- Job: join a quadcopter's leg to the middle of its skid, so that either tube can be replaced.
- Datum: the point where the two axes cross, at 90°.
- Skid: a tube of 10 mm outside and 8 mm bore, passing straight through.
- Leg: a tube of 16 mm outside and 14 mm bore, ending 7.5 mm from the datum and leaning 20° from upright.
- Ground: 9 mm below the skid's axis, and this part must not touch it.
- Load: 29 N up in a hard landing. Nose first, it acts at the skid's end, 125 mm from the datum, and tries to twist the skid round the leg.
- Both tubes vary a little in size, and neither may be drilled.
- Wet grass and grit; hand tools only.
- Quantity: 4,000 a year.

The twist round the leg is 29 × sin 20° × 125 = 1.2 N·m, and without drilled tubes friction has to hold it. One slit, 1.4 mm wide, runs up from the skid's axis through both shells, so the same two M2.5 screws close them on both tubes. At an estimated 1.9 kN on the leg, friction of 0.25 at 8 mm radius gives 3.8 N·m.

The leg's bore is 16.1 mm and the skid's 9.95 mm. The skid's is slightly tight because it lies further from the screws, and both tubes are to be gripped alike.

Moulded PA6-GF30 is springy enough to close and doesn't rust. The mould parts in the plane of the slit, with slides for the bores.

The leg is held over 17.5 mm and the skid over 40 mm. The cross tube is 13 mm outside, so it stays 2.5 mm off the ground. The ears are 4 mm thick and run out down the shell.

The model, in FreeCAD:

```python
"""Tee. The skid runs along y, the leg along z. The two screws close the shells on each tube with some 2 kN, which holds the skid on its leg against 4 N m."""

import math
import FreeCAD as App
import Part
from FreeCAD import Vector

M2_5_HOLE = 2.7
LEAD_IN = 0.4  # at the mouths of bores
TUBE_D = 10
DRAFT = 0.6
LEG_D = 16
LEG_BORE = 14
CLAMP_PLAY, SLIT = 0.1, 1.4  # the slits stay open when the screws are tight
EAR_T, EAR_R = 4, 3.5
EAR_BLEND, EAR_BACK = 2, 0.5  # pinch ears blend into their shells, and stand back from the mouth
PINCH_GRIP = SLIT + 2 * EAR_T
TEE_D, TEE_H, TEE_SEAT, TEE_CROSS_D, TEE_CROSS_L = 19.6, 25, 7.5, 13, 40
TEE_CONE = ((6, -1.5), (TEE_D / 2, 8))
TEE_CORE = ((4.5, 2), (LEG_BORE / 2, TEE_SEAT))
TEE_SCREW_AT, TEE_BLEND = (12.5, 20), 3
TEE_EAR_FROM = 9  # the ears run out down the shell
SKID_BORE, TEE_BORE = TUBE_D - 0.05, LEG_D + CLAMP_PLAY  # both tubes are gripped alike
SIDES = (-1, 1)


def pinch_ear(screw_at, start, mouth, x, inset):
    """The outline of one ear of a leg's clamp at x, drawn in by inset; the leg runs along z."""
    across, along = screw_at
    tip, top = across + EAR_R, mouth - EAR_BACK
    radius = EAR_R - 0.5
    slope = math.atan2(along - EAR_R - start, tip - LEG_D / 2)
    low = Vector(x, tip - radius, along - EAR_R + radius * math.tan((math.pi / 2 - slope) / 2))
    high = Vector(x, tip - radius, top - radius)

    def on_arc(centre, angle):
        return centre + Vector(0, math.cos(angle), math.sin(angle)) * (radius - inset)

    foot = Vector(x, 0, start + inset)
    bend = Vector(x, LEG_D / 2 - inset * math.tan(slope / 2), start + inset)
    head = Vector(x, 0, top - inset)
    turn = slope - math.pi / 2
    low_arc = [on_arc(low, angle) for angle in (turn, turn / 2, 0)]
    high_arc = [on_arc(high, angle) for angle in (0, math.pi / 4, math.pi / 2)]
    return Part.Wire([
        Part.LineSegment(foot, bend).toShape(),
        Part.LineSegment(bend, low_arc[0]).toShape(),
        Part.Arc(*low_arc).toShape(),
        Part.LineSegment(low_arc[2], high_arc[0]).toShape(),
        Part.Arc(*high_arc).toShape(),
        Part.LineSegment(high_arc[2], head).toShape(),
        Part.LineSegment(head, foot).toShape(),
    ])


def ear_roots(clamp, shell_d):
    """The four edges in which the ears meet the shell."""
    def is_root(edge):
        at = edge.CenterOfMass
        return abs(abs(at.x) - PINCH_GRIP / 2) < 0.01 and abs(math.hypot(at.x, at.y) - shell_d / 2) < 0.01
    return [e for e in clamp.Edges if isinstance(e.Curve, Part.Line) and is_root(e)]


across, up = TEE_SCREW_AT
profile = [(0, TEE_CONE[0][1]), *TEE_CONE, (TEE_D / 2, TEE_H), (0, TEE_H), (0, TEE_CONE[0][1])]
shell = Part.Face(Part.makePolygon([Vector(x, 0, z) for x, z in profile]))
tee = shell.revolve(Vector(0, 0, 0), Vector(0, 0, 1), 360)
tee = tee.fuse(Part.makeCylinder(TEE_CROSS_D / 2, TEE_CROSS_L, Vector(0, -TEE_CROSS_L / 2, 0), Vector(0, 1, 0)))
tee = tee.makeFillet(TEE_BLEND, [e for e in tee.Edges if isinstance(e.Curve, Part.BSplineCurve)])

inset = PINCH_GRIP / 2 * math.tan(math.radians(DRAFT))
sections = ((-PINCH_GRIP / 2, inset), (0, 0), (PINCH_GRIP / 2, inset))
ear = Part.makeLoft([pinch_ear(TEE_SCREW_AT, TEE_EAR_FROM, TEE_H, x, d) for x, d in sections], True, True)
tee = tee.fuse([ear, ear.mirror(Vector(0, 0, 0), Vector(0, 1, 0))])
tee = tee.makeFillet(EAR_BLEND, ear_roots(tee, TEE_D))

# the leg's bore, and the core below its seat
tee = tee.cut(Part.makeCylinder(TEE_BORE / 2, TEE_H - TEE_SEAT, Vector(0, 0, TEE_SEAT)))
tee = tee.cut(Part.makeCone(TEE_BORE / 2, TEE_BORE / 2 + LEAD_IN, LEAD_IN, Vector(0, 0, TEE_H - LEAD_IN)))
tee = tee.cut(Part.makeCone(TEE_CORE[0][0], TEE_CORE[1][0], TEE_CORE[1][1] - TEE_CORE[0][1], Vector(0, 0, TEE_CORE[0][1])))

# the skid's bore
tee = tee.cut(Part.makeCylinder(SKID_BORE / 2, TEE_CROSS_L, Vector(0, -TEE_CROSS_L / 2, 0), Vector(0, 1, 0)))
for side in SIDES:
    tee = tee.cut(Part.makeCone(SKID_BORE / 2 + LEAD_IN, SKID_BORE / 2, LEAD_IN,
                                Vector(0, side * TEE_CROSS_L / 2, 0), Vector(0, -side, 0)))

tee = tee.cut(Part.makeBox(SLIT, TEE_CROSS_L, TEE_H, Vector(-SLIT / 2, -TEE_CROSS_L / 2, 0)))
for side in SIDES:
    tee = tee.cut(Part.makeCylinder(M2_5_HOLE / 2, PINCH_GRIP, Vector(-PINCH_GRIP / 2, side * across, up), Vector(1, 0, 0)))

result = tee
Part.show(result)
```
